A welding robot's turning shoulder sits on a vertical reducer and carries the arm. 500 a year; grease inside, spatter outside.

Datum, seen from the front (mm): the reducer's output face, on its axis.
- Output: 150 pilot, nine M10 on 120. A 70 input sleeve rises through it, in a 70 × 90 × 10 bearing.
- Above: a 141 gear and, 90 behind the axis, a 45 pinion. A lid closes them 58 up.
- Arm reducer: axis crosswise, 210 up, 155 forward. Output face 51 left, 120 pilot, nine M10 on 90.
- Its coaxial motor comes from the right: face 3 left, 110 pilot, four M8 on 145.
- Peak torque: 1,500 N m from the arm, 1,200 about the vertical.
- 30 mm buffers strike it: the base's stand behind, from ±11 to ±26 across, radius 178, 18 down, and meet its front, ±11 across, after about 167° of turn each way; the arm's at radius 110, 74 left, 22° behind and 15° ahead of straight down.

One body has to hold two reducers square to each other, a gear room and the stops. A casting does that with no joints in the load path, and 500 a year suits sand moulds. I choose ductile iron: the mass lies near the turning axis, and the iron is stiff and takes blows on its lugs.

The arm hangs on one upright wall, with its reducer on the left and its motor on the right. The reducer's screws pass through 28 mm of iron, and their heads lie in a 20 mm recess that the motor covers. At its narrow root the wall is about 67 × 55 mm, so 1,500 N m gives 1,500,000 / (55×67²/6) = 36 MPa. Gussets on both sides brace it against sideways bending.

The gear room is 148 mm across, 3.5 mm clear of the gear. Round it the body is cored out, to an upper side wall of about 10 mm.

The model, in CadQuery:

```python
"""Turret. The origin lies on the turning axis, 240 below the reducer's output face; x points right, y to the rear and z up."""

import math
import cadquery as cq

SHOULDER_HEIGHT, SHOULDER_OFFSET = 450, 155
SHOULDER_RANGE = (-75, 135)
OVERRUN = 2  # degrees past each end of a range, where its buffer meets its lug
PITCH = {6: 1, 8: 1.25}
CLEARANCE = {10: 11}
ORING_CORD, ORING_GROOVE = 2.5, (3.4, 1.9)  # width and depth of its groove in a face, ISO 3601-2
STOCK = 3
DRAFT = 2
DRILL_POINT = 118

MOTOR_PILOT, MOTOR_CIRCLE = 110, 145
WAIST_UNIT_TOP, WAIST_CARRIER = 50, 150
WAIST_CARRIER_SCREWS = (9, 120, 30)  # count, circle, first angle
SHOULDER_BODY, SHOULDER_CARRIER = 148, 120
SHOULDER_CARRIER_SCREWS = (9, 90, 30)
WAIST_CENTRES = 1.5 * (92 + 28) / 2
WAIST_BEARING = (70, 90, 10)
END_PLAY = 0.1
BALL_FLOAT = 0.3
WAIST_FACE_RING = 138
SHOULDER_FACE_RING = 50
BUFFER_D = 30
PIN, PIN_ENTRY = 8, 8  # dowels that clock the two reducers' carriers, and how far each stands out

# Sketch planes across each axis, and planes of the half sections along it
ACROSS = {"X": "YZ", "Z": "XY"}
ALONG = {"X": "YX", "Z": "XZ"}


def polar(radius, angle, at=(0, 0)):
    return at[0] + radius * math.cos(math.radians(angle)), at[1] + radius * math.sin(math.radians(angle))


def ring(count, circle, first=0, at=(0, 0)):
    return [polar(circle / 2, first + 360 * k / count, at) for k in range(count)]


def panel(a0, a1, b0, b1, radius):
    """The four discs of a rectangle with round corners."""
    return [(a1 - radius, b1 - radius, radius), (a0 + radius, b1 - radius, radius),
            (a0 + radius, b0 + radius, radius), (a1 - radius, b0 + radius, radius)]


def hull(axis, level, discs, grow=0):
    """The flat outline that a band takes round discs (a, b, radius), listed anticlockwise."""
    discs = [(a, b, r + grow) for a, b, r in discs]
    plane = cq.Workplane(ACROSS[axis]).workplane(offset=level)
    if len(discs) == 1:
        a, b, r = discs[0]
        return plane.moveTo(a, b).circle(r)
    pairs = list(zip(discs, discs[1:] + discs[:1]))
    normals = [math.degrees(math.atan2(q[1] - p[1], q[0] - p[0]) - math.acos((p[2] - q[2]) / math.dist(p[:2], q[:2])))
               for p, q in pairs]
    band = plane.moveTo(*polar(discs[0][2], normals[-1], discs[0]))
    for k, (p, q) in enumerate(pairs):
        sweep = (normals[k] - normals[k - 1]) % 360
        band = band.threePointArc(polar(p[2], normals[k] - sweep / 2, p), polar(p[2], normals[k], p))
        band = band.lineTo(*polar(q[2], normals[k], q))
    return band.close()


def prism(axis, start, end, discs):
    return hull(axis, start, discs).extrude(end - start)


def loft(*outlines):
    return cq.Workplane(obj=cq.Solid.makeLoft([outline.val() for outline in outlines], True))


def drafted(axis, start, end, discs, edge=0, angle=DRAFT):
    """A prism that narrows from start to end by its draft, with its far edge rounded."""
    solid = loft(hull(axis, start, discs),
                 hull(axis, end, discs, -abs(end - start) * math.tan(math.radians(angle))))
    if edge:
        solid = solid.faces((">" if end > start else "<") + axis).edges().fillet(edge)
    return solid


def lathed(axis, points, at=(0, 0)):
    """A solid of revolution from its half section: (radius, level), or (radius, level, corner radius)."""
    section = cq.Sketch().polygon([p[:2] for p in points + points[:1]])
    for radius, level, corner in (p for p in points if len(p) == 3):
        section = section.vertices(cq.NearestToPointSelector((radius, level, 0))).fillet(corner).reset()
    origin = (0, *at) if axis == "X" else (*at, 0)
    return cq.Workplane(ALONG[axis], origin=origin).placeSketch(section).revolve(360, (0, 0, 0), (0, 1, 0))


def seat(axis, start, end, d, at=(0, 0), lead=0.5):
    """A round seat, bore or recess, sunk from a face."""
    into = math.copysign(1, end - start)
    return lathed(axis, [(0, start), (d / 2 + lead, start), (d / 2, start + into * lead), (d / 2, end), (0, end)], at)


def drilled(axis, start, end, d, points=((0, 0),)):
    return cq.Workplane(ACROSS[axis]).workplane(offset=start).pushPoints(list(points)).circle(d / 2).extrude(end - start)


def groove(axis, level, into, bore, at=(0, 0)):
    """The groove in a face for an O-ring of that bore, which bears on its outer wall."""
    width, depth = ORING_GROOVE
    outer = bore / 2 + ORING_CORD
    return (cq.Workplane(ACROSS[axis]).workplane(offset=level).pushPoints([at])
            .circle(outer).circle(outer - width).extrude(into * depth))


def tapped(axis, level, into, points, thread, depth, fine=0):
    pitch = fine or PITCH[thread]  # fine where it isn't the coarse one
    drill = math.ceil(round(10 * (thread - pitch), 3)) / 10
    drill_depth = depth + 3 * pitch
    half = [(0, 0), (thread / 2, 0), (thread / 2, depth), (drill / 2, depth), (drill / 2, drill_depth),
            (0, drill_depth + drill / 2 / math.tan(math.radians(DRILL_POINT / 2)))]
    section = [(r, level + into * s) for r, s in half]
    return cq.Compound.makeCompound([lathed(axis, section, at).val() for at in points])


def slot(axis, level, into, ends, width, depth):
    return prism(axis, level + into * depth, level - into * (STOCK + 1), [(*at, width / 2) for at in ends])


def zero_notch(axis, level, into, angle, inner, outer, at=(0, 0), width=6, depth=5):
    """One of the two notches that face each other across a joint. At the axis's zero a gauge key of their width drops into both"""
    return slot(axis, level, into, [polar(radius, angle, at) for radius in (inner, outer)], width, depth)


def pin_slot(axis, level, into, screws, at=(0, 0)):
    """It takes a dowel closely across and freely toward the pilot, so that the two don't fight"""
    count, circle, first = screws  # the dowel lies between two of the carrier's screws
    ends = [polar(circle / 2 + play, first + 180 / count, at) for play in (-1, 1)]
    return slot(axis, level, into, ends, PIN + 0.04, PIN_ENTRY + 1)


def stop_lug(start, end, struck, discs, turn=0):
    """A cast lug that has the outline of the discs at the level where it is struck, and corners of one radius; turn swings it about the x axis."""
    sides = [cq.Vector(q[1] - p[1], p[0] - q[0], 0).normalized() for p, q in zip(discs, discs[1:] + discs[:1])]
    outward = [(a + b) * (math.tan(math.radians(1.5)) / (1 + a.dot(b))) for a, b in zip(sides[-1:] + sides, sides)]

    def outline(level, below):
        return hull("X", level, [(a + below * v.x, b + below * v.y, r) for (a, b, r), v in zip(discs, outward)])

    lug = loft(outline(start, abs(struck - start)), outline(end, -abs(end - struck)))
    return lug.faces("<X").edges().fillet(2).rotate((0, 0, 0), (1, 0, 0), turn)


DECK = 190
WAIST_STOP_HALF = 11
WAIST_STOP_PAD = 202
WAIST_STOP_REACH = 196
WAIST_ZERO = 45
TURRET_FOOT = DECK + WAIST_UNIT_TOP
TURRET_RIM, TURRET_RIM_TOP, TURRET_R, TURRET_TOP = 150, 260, 139, 298
GEAR_ROOM, GEAR_FLOOR, PINION_ROOM, PINION_FLOOR, PINION_BOSS = 148, 256, 56, 251, 78
WALL_RIGHT, WALL_LEFT, WALL_HALF = -3, -55, 70
WALL_RECESS = 20  # for the carrier's screw heads
SHOULDER_AT = (-SHOULDER_OFFSET, SHOULDER_HEIGHT)
WAIST_MOTOR_AT = (0, WAIST_CENTRES)
LID_SCREWS = [polar(82, 330), (78, 70), (-78, 70), polar(82, 210)]
LID_OUTLINE = [(0, 0, 80), (*LID_SCREWS[0], 10), (76, 72, 12), (56, 146, 12), (-56, 146, 12), (-76, 72, 12), (*LID_SCREWS[3], 10)]
WALL_OUTLINE = [(-SHOULDER_OFFSET + 38, SHOULDER_HEIGHT + 42, 28), (-SHOULDER_OFFSET - 42, SHOULDER_HEIGHT + 42, 28), (-SHOULDER_OFFSET - 42, SHOULDER_HEIGHT - 46, 28),
                (-150, 262, 14), (-107, 262, 14)]
CARRIER_FACE, WALL_FACED, WALL_FACED_D = WALL_LEFT + 4, WALL_LEFT + 1, SHOULDER_BODY + 10  # the wall is faced where the reducer's case turns past it
WAIST_BEARING_AT = TURRET_FOOT + BALL_FLOAT  # shut in between the carrier and a shoulder; it is open, and the grease rises through it
SEAL_WIDTH = 8
WALL_PLUG_SEAT, WALL_PLUG_AT = SHOULDER_HEIGHT + WALL_HALF - 4, (-39, -SHOULDER_OFFSET)
SHOULDER_STOP_LEVEL, SHOULDER_STOP_R, SHOULDER_STOPS, SHOULDER_ZERO = -74, 110, (9, 118), 270
TURRET_LUG_TOP = SHOULDER_STOP_LEVEL - 12


def shoulder_lug(face, behind):
    """The outline of a lug that follows the buffers' circle, from its face to a distance behind it."""
    step, half = math.copysign(3, behind - face), BUFFER_D / 2 - 3

    def along(radius, v):
        return math.sqrt(radius ** 2 - v ** 2), v, 3

    discs = [(SHOULDER_STOP_R - half, face + step, 3), (SHOULDER_STOP_R + half, face + step, 3),
             along(SHOULDER_STOP_R + half, behind), along(SHOULDER_STOP_R - half + 3, behind)]
    return discs if step > 0 else discs[::-1]


def turret_skin():
    skin = lathed("Z", [(0, TURRET_FOOT - 3 - STOCK), (88, TURRET_FOOT - 3 - STOCK), (90, TURRET_FOOT + 1), (TURRET_RIM, TURRET_FOOT + 2, 2), (TURRET_RIM, TURRET_RIM_TOP - 2, 5),
                        (TURRET_R, TURRET_RIM_TOP, 4), (TURRET_R - 1, TURRET_TOP + 2, 10), (0, TURRET_TOP + STOCK)])
    skin = skin.union(drafted("X", 0, WALL_LEFT, WALL_OUTLINE, 4))
    skin = skin.union(drafted("X", 0, WALL_FACED - STOCK, WALL_OUTLINE, 4)
                      .intersect(drafted("X", WALL_LEFT + 5, WALL_FACED - STOCK, [(*SHOULDER_AT, WALL_FACED_D / 2 - 1)])))  # stock where it is faced
    for reach in (62, -84):  # gussets on both sides of the wall
        skin = skin.union(loft(
            hull("X", 0, [(-108, 367, 14), (-150, 367, 14), (-128, 280, 12), (-106, 280, 12)]),
            hull("X", reach, [(-103, 293, 6), (-107 if reach < 0 else -114, 293, 6), (-105 if reach < 0 else -112, 284, 6), (-102, 284, 6)])))
    for face, end, behind in zip(SHOULDER_STOPS, SHOULDER_RANGE, (-42, 42)):
        lug = stop_lug(WALL_LEFT + 8, TURRET_LUG_TOP, SHOULDER_STOP_LEVEL, shoulder_lug(0, behind), face + end + math.copysign(OVERRUN, end))
        skin = skin.union(lug.translate((0, *SHOULDER_AT)))
    for side in (WAIST_STOP_HALF, -WAIST_STOP_HALF):  # the waist's stop lug, and its root in the rim
        skin = skin.union(drafted("X", 0, side, panel(-WAIST_STOP_REACH, -TURRET_RIM, WAIST_STOP_PAD + 4, TURRET_RIM_TOP, 7), 3))
        skin = skin.union(drafted("X", 0, 1.3 * side, [(-TURRET_R + 12, TURRET_FOOT + 10, 7), (-TURRET_R + 12, TURRET_RIM_TOP + 16, 7), (12 - WAIST_STOP_REACH, TURRET_RIM_TOP - 6, 7),
                                                       (12 - WAIST_STOP_REACH, TURRET_FOOT + 10, 7)], 3))
    return skin


def turret_room():
    room = lathed("Z", [(90, TURRET_FOOT - 2), (TURRET_R - 9, TURRET_FOOT - 2), (TURRET_R - 11, TURRET_TOP - 14, 8), (90, TURRET_TOP - 14, 8)])
    room = room.cut(prism("Z", TURRET_FOOT - 5, TURRET_TOP, [(*WAIST_MOTOR_AT, PINION_BOSS / 2), (0, TURRET_R, PINION_BOSS / 2)]))  # the pinion's boss, run out into the rim
    room = room.cut(prism("Z", TURRET_FOOT - 5, TURRET_TOP, panel(WALL_LEFT, 0, -150, -70, 8)))
    for x, y in LID_SCREWS[1:3]:  # bosses for the lid's screws
        room = room.cut(prism("Z", TURRET_TOP - 27, TURRET_TOP, [(x, y, 10), (0.8 * x, 0.8 * y, 12)]))
    return room.union(lathed("Z", [(0, TURRET_FOOT - 8), (37, TURRET_FOOT - 8), (37, GEAR_FLOOR + STOCK), (GEAR_ROOM / 2 - STOCK, GEAR_FLOOR + STOCK, 4),
                                   (GEAR_ROOM / 2 - STOCK, TURRET_TOP + 8), (0, TURRET_TOP + 8)]))


TURRET_UNDER = [
    # reducer boss and pilot
    drilled("Z", TURRET_FOOT - 3, TURRET_FOOT - 3 - STOCK - 1, 184),
    seat("Z", TURRET_FOOT - 3, TURRET_FOOT, WAIST_CARRIER),
    # sleeve passage and bearing seat
    drilled("Z", TURRET_FOOT, GEAR_FLOOR + 1, WAIST_BEARING[1] - 5),
    seat("Z", TURRET_FOOT, WAIST_BEARING_AT + WAIST_BEARING[2] + END_PLAY, WAIST_BEARING[1] + 0.01),
    groove("Z", TURRET_FOOT, 1, WAIST_FACE_RING),  # outside the screws, whose heads lie in the grease
    # carrier screws
    drilled("Z", TURRET_FOOT, GEAR_FLOOR + STOCK, CLEARANCE[10], ring(*WAIST_CARRIER_SCREWS)),
    pin_slot("Z", TURRET_FOOT, 1, WAIST_CARRIER_SCREWS),
    zero_notch("Z", TURRET_FOOT + 2, 1, WAIST_ZERO, 139, 156)]
TURRET_ABOVE = [
    # lid seat
    prism("Z", TURRET_TOP, TURRET_TOP + 7, [(a, b, r + 1) for a, b, r in LID_OUTLINE]),
    # gear room and pinion room
    seat("Z", TURRET_TOP, GEAR_FLOOR, GEAR_ROOM),
    drilled("Z", TURRET_TOP, PINION_FLOOR, PINION_ROOM, [WAIST_MOTOR_AT]),
    # lid screws
    tapped("Z", TURRET_TOP, -1, LID_SCREWS, 6, 15),
    # shoulder grease outlet: a sunk seat, the thread of a plug DIN 908 M10x1 and the passage behind it
    drilled("Z", WALL_PLUG_SEAT + 5, WALL_PLUG_SEAT, 18, [WALL_PLUG_AT]),
    tapped("Z", WALL_PLUG_SEAT, -1, [WALL_PLUG_AT], 10, 10, fine=1),
    drilled("Z", WALL_PLUG_SEAT, WALL_PLUG_SEAT - 48, 6, [WALL_PLUG_AT])]
TURRET_RIGHT = [
    # motor seat and pilot
    prism("X", WALL_RIGHT, WALL_RIGHT + 6, panel(-SHOULDER_OFFSET - 76, -SHOULDER_OFFSET + 76, SHOULDER_HEIGHT - 68, SHOULDER_HEIGHT + 76, 10)),
    seat("X", WALL_RIGHT, WALL_RIGHT - WALL_RECESS, MOTOR_PILOT, SHOULDER_AT),
    # seal seat and input passage
    seat("X", WALL_RIGHT - WALL_RECESS, WALL_RIGHT - WALL_RECESS - SEAL_WIDTH, 50, SHOULDER_AT),
    seat("X", WALL_RIGHT - WALL_RECESS - SEAL_WIDTH, WALL_RIGHT - WALL_RECESS - SEAL_WIDTH - 28, 42, SHOULDER_AT),
    # carrier screws
    drilled("X", WALL_RIGHT - WALL_RECESS, WALL_RIGHT - WALL_RECESS - 36, CLEARANCE[10], ring(*SHOULDER_CARRIER_SCREWS, at=SHOULDER_AT)),
    # motor screws
    tapped("X", WALL_RIGHT, -1, ring(4, MOTOR_CIRCLE, first=45, at=SHOULDER_AT), 8, 16)]
TURRET_LEFT = [
    # face beside the reducer's case
    drilled("X", WALL_FACED, WALL_FACED - STOCK - 1, WALL_FACED_D, [SHOULDER_AT]),
    # carrier pilot
    seat("X", WALL_FACED, CARRIER_FACE, SHOULDER_CARRIER, SHOULDER_AT),
    groove("X", CARRIER_FACE, 1, SHOULDER_FACE_RING, SHOULDER_AT),
    pin_slot("X", CARRIER_FACE, 1, SHOULDER_CARRIER_SCREWS, SHOULDER_AT),
    zero_notch("X", TURRET_LUG_TOP, 1, SHOULDER_ZERO, 96, 124, SHOULDER_AT)]

turret = turret_skin().cut(turret_room())
for feature in TURRET_UNDER + TURRET_ABOVE + TURRET_RIGHT + TURRET_LEFT:
    turret = turret.cut(feature)

result = turret
```
